Under the mower's nose runs a single barrel roller that must trail and swivel freely. This part joins it to the chassis. Heights are from the ground, with the swivel axis as centre.

Two plastic bushes with 8.2 bores sit at 102 to 112 and 116 to 126. Below the lower and above the upper lies a washer, 1.6 thick and 8.4 inside. The mower rests on the lower one. When the nose is lifted, the part must drop 4 and then hold. A magnet, 8 across, goes on its top at 138 and reports that.

The roller is 70 across and 58 wide, turns about a level axis at 35 and trails by 22. Its bore is 8.2 at the ends of a hub 48 long, and it is kept by push-on washers for an 8 mm axle. Take 80 N upward anywhere along the roller. Wet grass and mud; 60,000 a year.

One bent rod can be swivel, arm and axle at once, with no welds to rust. It is 8 mm stainless 304 with three bends of 12 radius. From the top it runs down to 77, goes out and back to one side of the roller, drops to 35 and returns through the roller as its axle. The upright leg stands 41 from the middle, which leaves 8 beside the roller and keeps the axle straight under the whole hub.

80 N at the roller's far end, 70 from that leg, gives 5.6 N m on 50 mm³, or 112 MPa. At the near end it gives 2.9 N m on 22 mm³ at the lower cross hole, or 132 MPa, just under two thirds of the steel's yield.

Two 3 mm cross holes take spring pins. The lower one, at 98.9, carries the washer under the bottom bush. The upper one, at 133.1, leaves exactly 4 above the top washer, so the stem drops by that much and then hangs.

The model, in CadQuery:

```python
"""Caster stem."""

import math
import cadquery as cq

TRAIL = 22
ROLLER_R = 35
STEM_D, STEM_BEND, STEM_CRANK, STEM_ARM_Z, STEM_TOP, AXLE_END = 8, 12, 41, 77, 138, 29
TOWER = (104, 124)
BUSH_FLANGE = 2
CASTER_DROP = 4
STEM_PINS = (TOWER[0] - BUSH_FLANGE - 3.1, TOWER[1] + BUSH_FLANGE + CASTER_DROP + 3.1)


def stem_path():
    return [(0, 0, STEM_TOP), (0, 0, STEM_ARM_Z), (-TRAIL, STEM_CRANK, STEM_ARM_Z), (-TRAIL, STEM_CRANK, ROLLER_R), (-TRAIL, -AXLE_END, ROLLER_R)]


STEM_HOLES = math.degrees(math.atan2(STEM_CRANK, -TRAIL))       # the cross pins lie in the plane of the first bend

path = cq.Wire.makePolygon([cq.Vector(*p) for p in stem_path()]).fillet(STEM_BEND)
pins = (
    cq.Workplane("YZ")
    .pushPoints([(0, z) for z in STEM_PINS])
    .circle(3 / 2)
    .extrude(6, both=True)
    .rotate((0, 0, 0), (0, 0, 1), STEM_HOLES)
)
stem = (
    cq.Workplane("XY", origin=(0, 0, STEM_TOP))
    .circle(STEM_D / 2)
    .sweep(path)
    .cut(pins)
)

result = stem
```
